This is the upper surface of a drone's right front wing panel, from its leading edge to its trailing edge. The datum is the root's trailing edge. The panel is 1,026 mm long, with a straight trailing edge and a chord that shrinks from 276 to 140 mm. The upper surface rises 9% of the chord above the plane where it meets the lower skin.

From 467 mm outward a control surface takes the rear 45 mm of the chord. At 400 mm a beam 76 mm wide leaves through the front 15 mm of the surface. Ribs are bonded inside, and rigid foam is then poured in behind the skin (modulus 6 MPa, shear modulus 2.5 MPa). Only the 76 mm bay between the two ribs beside the beam gets none. The worst gust shortens the surface by an estimated 0.48%. It sees sun and rain. The yearly need is 200, and laminating labour is too dear.

Polycarbonate sheet drawn over a half tool gives this shallow, convex shape in one stroke. The section is at most 25 mm deep and has no undercut, and the tool runs on below the parting so that the edge can be trimmed clean.

The wall is 0.5 mm, about 115 g. At 0.48% strain the sheet carries 0.0048 x 2,400 = 11.5 MPa. On its foam it wrinkles at about 0.5 x (2,400 x 6 x 2.5)^(1/3) = 16.5 MPa, so the foam makes the thin wall possible.

The bay over the beam needs that backing too. Without it the skin has only its own curve there, of about 350 mm radius, and buckles at 0.6 x 2,400 x 0.5 / 350 = 2.1 MPa at best, or 0.09% strain, so a hard gust can wrinkle it. The filling's designer is therefore asked to fill this bay as well before panels are made, with about 9 g of the same foam, poured in through the notch; on it the skin holds the same 16.5 MPa as elsewhere. Paper tubes keep a way for the motor's leads and for those that run on to the control surface's servo. The motor's three leads cross the panel's spar close under the skin, where the outermost has 4.4 mm of room, so each gets a tube of its own, at most 4.3 mm wide. Over such a gap the bare sheet holds 0.95 x 2,400 x (0.5 / 4.3)^2 = 31 MPa. The model below is of the skin alone.

The router cuts the opening for the control surface and an 80 mm notch, 15 mm deep, for the beam. Inside corners have a 1.7 mm radius for the cutter. The edges stop 0.08 mm short at parting, root and tip, to leave room for glue. The skin lies at 30° on the router's table, and paint protects it from the sun.

The model, in FreeCAD:

```python
"""Front right upper skin, as it lies on the router's table.

The origin is on the line of the trailing edge, 235 mm inboard of the root, and the skin is turned by 30 degrees about it.
"""

import FreeCAD as App
import Part
from FreeCAD import Vector

WING_WALL = 0.5
EDGE = 1.5  # half the thickness of a panel's trailing edge
PART = 0.08  # half the glue line between two skins
SKIRT = 5  # a forming tool runs on so far below the parting
FOIL = [(0, 0), (0, 0.75), (0.2, 1.5), (0.55, 1), (1, 0)]  # control points of one side of the aerofoil: share of chord, share of height

# Sizes of the panel. Its own frame has the trailing edge as x axis and the chord along y.
OVER = 0.09  # height of the aerofoil above its chord, as a share of it
ASKEW = 30
ROOT, END = 235, 1261
ROOT_CHORD, END_CHORD = 276, 140
NOTCH = 15
FLAP = 702
POD_X = 635
BEAM_W = 75.8
COVE_Y = 45.5


def chord(x):
    return ROOT_CHORD + (END_CHORD - ROOT_CHORD) * (x - ROOT) / (END - ROOT)


def bezier(points):
    curve = Part.BezierCurve()
    curve.setPoles(points)
    return curve.toShape()


def lines(points):
    return [Part.makeLine(a, b) for a, b in zip(points, points[1:])]


def foil_side(lead, trail, high, edge, sink=0.0):
    """Control points (y, height) of one side of an aerofoil."""
    return [(lead + (trail - lead) * s, edge + (high - edge) * k if i else -sink) for i, (s, k) in enumerate(FOIL)]


def half_foil(x, lead, trail, high, edge, inset, nib):
    """Half an aerofoil on a drafted skirt, at x. The trailing edge is rounded over nib."""
    skirt, sink = SKIRT + 2 * inset, 0.1 + 0.1 * inset
    side = [Vector(x, y, h) for y, h in foil_side(lead, trail + nib, high, edge, sink)]
    edges = [bezier(side)]
    heel = side[-1]
    if nib:
        corner = [side[-1], Vector(x, trail + 0.45 * nib, 0.97 * edge), Vector(x, trail, 0.55 * edge), Vector(x, trail, -sink)]
        edges.append(bezier(corner))
        heel = corner[-1]
    foot = [heel, Vector(x, trail - 0.06 * skirt, -skirt), Vector(x, lead + 0.06 * skirt, -skirt), side[0]]
    return Part.Wire(edges + lines(foot))


def wing_half(inset):
    """The upper half of the right panel, run on past its ends and its chord plane."""
    sections = []
    for x in (ROOT - 10 - 10 * inset, END + 10 + 10 * inset):
        c = chord(x)
        sections.append(half_foil(x, c - inset, inset, OVER * c - inset, EDGE - inset, inset, 0 if inset else WING_WALL))
    return Part.makeLoft(sections, True, True)


def block(x0, x1, y0, y1, z0, z1):
    return Part.makeBox(x1 - x0, y1 - y0, z1 - z0, Vector(x0, y0, z0))


def rounded_block(x0, x1, y0, y1, z0, z1, radius):
    """A block with rounded upright edges."""
    b = block(x0, x1, y0, y1, z0, z1)
    return b.makeFillet(radius, [e for e in b.Edges if e.BoundBox.ZLength > (z1 - z0) / 2])


def skin_cuts():
    """What the router takes out of a wing skin: the control surface and the notch for the pod's beam."""
    x, y = FLAP - 0.8, COVE_Y
    surface = rounded_block(x, x + END - FLAP + 30, y - 70, y, -50, 50, 1.7)
    half, y = (BEAM_W + 4) / 2, chord(POD_X) - NOTCH
    notch = rounded_block(POD_X - half, POD_X + half, y, y + 140, -50, 50, 1.7)
    return [surface, notch]


def make_wing_skin():
    skin = wing_half(0).common(block(ROOT + PART, END - PART, -10, 400, PART, 50))
    skin = skin.cut(wing_half(WING_WALL))
    for tool in skin_cuts():
        skin = skin.cut(tool)
    return skin.rotated(Vector(0, 0, 0), Vector(0, 0, 1), ASKEW)


result = make_wing_skin()
Part.show(result)
```
